An 8 kg battery stands in a well in a robot's floor plate and must not jump when the robot crosses sills. Design what holds it down. Take the battery's centre as datum, x across it, heights from the top of the floor plate.

The battery is 170 mm wide and its top stands 19.5 mm above the plate. Its terminals and grips leave the middle free, up to 60 mm to front and rear. The plate has an M4 thread at x 112 and x -112. A foam pad, 160 x 40 and 6 mm thick, goes between, and should be squeezed to 4 mm. A jolt may lift the battery with 160 N, twice its weight.

Live terminals are close by, so no bare metal. A technician removes it from above. One per robot, 200 a year.

A strap across the middle keeps clear of terminals and grips, and two screws release it. I make it from 2 mm S235, 40 mm wide like the foam, laser-cut and bent to a hat with four bends.

The underside of its top is 23.5 mm above the plate: 19.5 for the battery and 4 for the squeezed foam. Its legs pass the battery's sides with 3 mm of room, and the feet reach out to 117 mm, with 4.5 mm holes over the threads.

As a simple beam of 178 mm, 160 N spread along it gives 3.6 N m. Divided by 40 x 2² / 6 = 27 mm³, that is about 135 MPa, against a yield of 235. Powder coat covers it completely, holes included.

CAD program (build123d, mm):

```python
"""Battery strap. x and y are from the battery's centre; the top of the floor plate is at z = 159."""

import math
from build123d import *

FLOOR_T = 4
THIN = 2
FLOOR_Z = 155
FLOOR_TOP = FLOOR_Z + FLOOR_T
TUB_Z = 53.5
BATTERY, BATTERY_Y, PAD_T = (170, 260, 120), -229, 3
STRAP_W, STRAP_SCREW_X = 40, 112
FOAM_SQUEEZED = 4
CLEAR = {3: 3.4, 4: 4.5, 5: 5.5, 6: 6.6, 8: 9, 10: 11}  # ISO 273, medium
STRAP_SCREWS = [(s * STRAP_SCREW_X, BATTERY_Y) for s in (1, -1)]
BATTERY_Z = TUB_Z + THIN + PAD_T
BATTERY_TOP = BATTERY_Z + BATTERY[2]
STRAP_Z = BATTERY_TOP + FOAM_SQUEEZED


def bent(points, t, r):
    """The section of a sheet whose middle runs through the points, bent with inner radius r."""
    p = [Vector(q) for q in points]
    left = [Vector(0, 0, t / 2).cross((b - a).normalized()) for a, b in zip(p, p[1:])]
    shifts = [left[0], *((a + b) / (1 + 4 * a.dot(b) / t**2) for a, b in zip(left, left[1:])), left[-1]]
    with BuildSketch() as section:
        Polygon(*(q + s for q, s in zip(p, shifts)), *(q - s for q, s in zip(p[::-1], shifts[::-1])), align=None)
        for q, shift, a, b in zip(p[1:], shifts[1:], left, left[1:]):
            inward = shift * math.copysign(1, a.cross(b).Z)
            fillet(section.vertices().sort_by_distance(q + inward)[0], r)
            fillet(section.vertices().sort_by_distance(q - inward)[0], r + t)
    return section.sketch


x, low, high = BATTERY[0] / 2 + 4, FLOOR_TOP + THIN / 2, STRAP_Z + THIN / 2
end = STRAP_SCREW_X + 5
section = Plane.XZ * bent([(-end, low), (-x, low), (-x, high), (x, high), (x, low), (end, low)], THIN, THIN)
with BuildPart() as strap:
    extrude(section, STRAP_W / 2, both=True)
    with Locations([(x, 0, FLOOR_TOP + THIN) for x, _ in STRAP_SCREWS]):
        Hole(CLEAR[4] / 2, THIN)

result = strap.part
```
